At each end of its stroke an actuator's piston has to land softly. Design one damper that serves both ends; at 2,000 actuators that makes 4,000 a year.

The seat is the same at both ends but for its depth. From its floor, a groove 21.2 mm in diameter runs up 1.5 mm, and above it the recess is 20 mm in diameter. It is 16 mm deep at the screw's end and 3 mm at the rod's, where the piston strikes the recess's rim if the damper gives about 2 mm. The floor is open in the middle, to 12 mm at one end and 16.7 mm at the other. A 14 mm rod passes through one damper and an 8 mm screw through the other; neither may be touched.

The piston must meet the damper 5 mm above the floor. It lands with a ring from 16.6 to 18.8 mm in diameter at one end and a wider face at the other. It arrives at 33 mm/s with up to 0.22 J in the drive, partly taken elsewhere, and at most 400 N. It must push in without tools or glue. 5 to 40 °C, some grease.

A soft ring that holds itself in is a moulding, and I choose urethane (TPU) of 80 Shore A, which stands grease and repeated blows.

The foot is 21.0 across and 1.4 high, 0.1 a side inside its groove. It has to squeeze through the 20 mm recess, and a bevel under it helps it in. Above the foot the body is 19.8, and the height is the 5 mm asked for.

The hole is 15.5, so the rod passes with about 0.75 all round, which leaves room for the ring to swell inward when hit. That room has an end: urethane keeps its volume, so the ring, about 2.1 wide and 5 high, fills the 3 mm between rod and recess once it is pressed to 2.1 x 5 / 3 = 3.5 high, a give of 1.5. It rests on the floor outside the 16.7 opening. The top face, inside its 0.3 mm rounded edges, runs from about 16.3 to 19.0 and so backs the whole landing ring.

The mould parts on the foot, where flash lies hidden in the groove. Walls above have at least 1 degree of draft. How far it gives at full speed has to be tested; at the rod's end it must stay under 1.5 mm and the ring clear of the rod, and at about 2 mm the piston would strike the rim.

CAD program (CadQuery, mm):

```python
"""End damper."""

import math
import cadquery as cq

EDGE = 0.3  # broken edge
RECESS_D = 20
GROOVE_D = 21.2
GROOVE_W = 1.5
END_DAMPER_L, END_DAMPER_BORE, END_DAMPER_PLAY = 5, 15.5, 0.1
DRAFT = 1  # degrees

foot, body = GROOVE_D / 2 - END_DAMPER_PLAY, RECESS_D / 2 - END_DAMPER_PLAY
lip, hole = GROOVE_W - END_DAMPER_PLAY, END_DAMPER_BORE / 2
lean = END_DAMPER_L * math.tan(math.radians(DRAFT))
damper = (
    cq.Workplane("XZ")
    .polyline([
        (hole, 0),
        (body, 0),
        (foot, lip / 2),
        (foot, lip),
        (body, lip),
        (body - lean, END_DAMPER_L),
        (hole + lean, END_DAMPER_L),
    ])
    .close()
    .revolve(360, (0, 0, 0), (0, 1, 0))
    .faces(">Z")
    .edges()
    .fillet(EDGE)
)

result = damper
```
